An exoskeleton vest hangs on the wearer's shoulders by two curved metal plates. Design the cushion between plate and shoulder.

- The plate is 58 mm across the shoulder strap's line and 104 mm along it, with a smooth underside.
- Along its length, that underside is flat for 28 mm each side of the middle, then curves down at a radius of 87.5 mm.
- Load: when an arm is blocked, the air muscles press the plate down with up to 840 N, pulling about 45 mm outward of its middle, 16 mm past its outer long edge; otherwise mainly the weight of frame and load.
- The plate's rim must not touch the wearer, even when the frame shifts by a few millimetres.
- It is worn over clothing for up to two hours at a time, and should be easy to replace.
- 20 a year.

Foam suits this: it follows the plate's mild curve without being moulded, so the pad is cut flat from 6 mm self-adhesive sheet and laid in. A worn one is peeled off and replaced.

It measures 66 × 110 mm. That is 4 mm beyond the plate on each long side and about 3.5 mm at each end, so the metal rim stays off the shoulder when the vest shifts. The corners are rounded to 8 mm, which leaves no sharp tip to lift or curl.

Only the foam under the plate carries the load, so 840 N is 840 / (58 × 104) = 0.14 MPa on average. It is not even: the muscles pull past the outer long edge and tip the plate that way, and only the vest's frame holds it back. Once the inner edge bears nothing, the outer one has at least twice the average, 0.28 MPa. That is a hard press on a shoulder, and foam can only even it out, not reduce it. The muscles' pressure therefore has to be raised step by step with the wearer, and the press under the outer edge and the pad's comfort over two hours are still to be tested.

CAD program (build123d, mm):

```python
"""Crown pad, drawn in its place under an upright, the vest's arched metal strip over the shoulder.
The origin is midway between the upright's two feet: x outward across the strip, y fore and aft, z up. The middle of the pad's upper face is at x = 5, z = 385.5."""

import math
from build123d import *

STRIP_T = 2
FOAM_T = 6
WEB_T = 1.5
VEST_HALF = 125  # centre to the outer face of an upright, fore and aft
UPRIGHT_H, ARCH_R = 395, 97
UPRIGHT_T = 3  # thickness of an upright
CROWN_SLEEVE = (8, 3 * WEB_T)
SADDLE_DROP = UPRIGHT_T + CROWN_SLEEVE[1]
CROWN_PAD = (66, 110)
SADDLE_OUT = 5


def sin(degrees):
    return math.sin(math.radians(degrees))


def cos(degrees):
    return math.cos(math.radians(degrees))


def rolled(plane, width, height, radius, thickness, keep, length):
    """The part within keep (x0, y0, x1, y1) of a rounded hoop of strip about the plane's origin, centred on the plane."""
    with BuildPart() as piece:
        with BuildSketch(plane):
            RectangleRounded(width, height, radius)
            RectangleRounded(width - 2 * thickness, height - 2 * thickness, radius - thickness, mode=Mode.SUBTRACT)
            with Locations(keep[:2]):
                Rectangle(keep[2] - keep[0], keep[3] - keep[1], align=Align.MIN, mode=Mode.INTERSECT)
        extrude(amount=length / 2, both=True)
    return piece.part


FAR = 500


def under_arch(drop, thickness, size):
    """A layer that follows the crown of an upright, drop below its outer face."""
    keep = (-size[1] / 2, UPRIGHT_H - ARCH_R, size[1] / 2, FAR)
    return rolled(Plane.YZ.offset(SADDLE_OUT), 2 * (VEST_HALF - drop), 2 * (UPRIGHT_H - drop), ARCH_R - drop, thickness, keep, size[0])


drop = SADDLE_DROP + STRIP_T
thickness = FOAM_T
size = CROWN_PAD

with BuildPart() as layer:
    add(under_arch(drop, thickness, (size[0], 2 * ARCH_R)))
    flat = VEST_HALF - ARCH_R
    angle = math.degrees((size[1] / 2 - flat) / (ARCH_R - drop))
    for s in (-1, 1):
        split(bisect_by=Plane((0, s * flat, UPRIGHT_H - ARCH_R), z_dir=(0, s * cos(angle), -sin(angle))), keep=Keep.BOTTOM)
    fillet(layer.edges().filter_by(lambda e: abs(e.length - thickness) < 0.01 and abs(e.center().Y) > flat + 1), 8)

result = layer.part
```
